The cabinet door locks at top and bottom with two sliding rods. Each rod ends in a roller that runs in behind the cabinet's flange and keeps the door on its gasket. Design that roller; two per cabinet make 600 a year.

It turns on a shoulder screw in the side of the rod. The shoulder is 6 mm thick and 12 mm long, and the screw's head is 10 mm across. The screw's axis lies 11 mm behind the flange's painted rear face, and the roller should just touch that face when the door is latched.

The rod travels 25.5 mm. Latched, the axis is 10.7 mm past the edge of the opening; unlatched, it is 14.7 mm short of it, and the roller must then be clear of the edge. A hand turns the handle with about 5 N m, which at mid-turn gives 5,000 / (2 x 18) = 139 N along each rod. Nobody will grease it.

With its axis 11 from the flange, the roller has to be 22 in diameter. When the rod is drawn back, its rim is 14.7 - 11 = 3.7 short of the opening's edge, so the door swings free.

Acetal slides on a steel screw without grease and is softer than the flange, so it spares the paint. The bore is 6.2 on the 6 mm shoulder. Friction acts there at a radius of 3, while the flange drives the rim at 11. The drag on the rod is therefore little more than a quarter of what a fixed block of the same plastic would cause, and the handle's 139 N has less to overcome.

The width is 11.5 on a shoulder of 12. The half millimetre of play lets the screw be tightened against the rod without pinching the roller, and the 10 mm head keeps it on. Both rims have a chamfer of 1.

It is drilled, turned and parted from rod in one go, which suits 600 a year without a mould.

CAD program (OpenSCAD, mm):

```openscad
// Latch roller.

$fn = 96;

PLATE_T = 5;
ROD_SIDE = 10;
ROD_SHIM = 1;
ROD_EYE = 6.2;
ROLLER_D = 2 * (PLATE_T + ROD_SHIM + ROD_SIDE / 2);
ROLLER_W = 11.5;

r = ROLLER_D / 2;

// A round piece from its half section, as [radius, z].
rotate_extrude()
    polygon([
        [ROD_EYE / 2, 0],
        [r - 1, 0],
        [r, 1],
        [r, ROLLER_W - 1],
        [r - 1, ROLLER_W],
        [ROD_EYE / 2, ROLLER_W]
    ]);
```
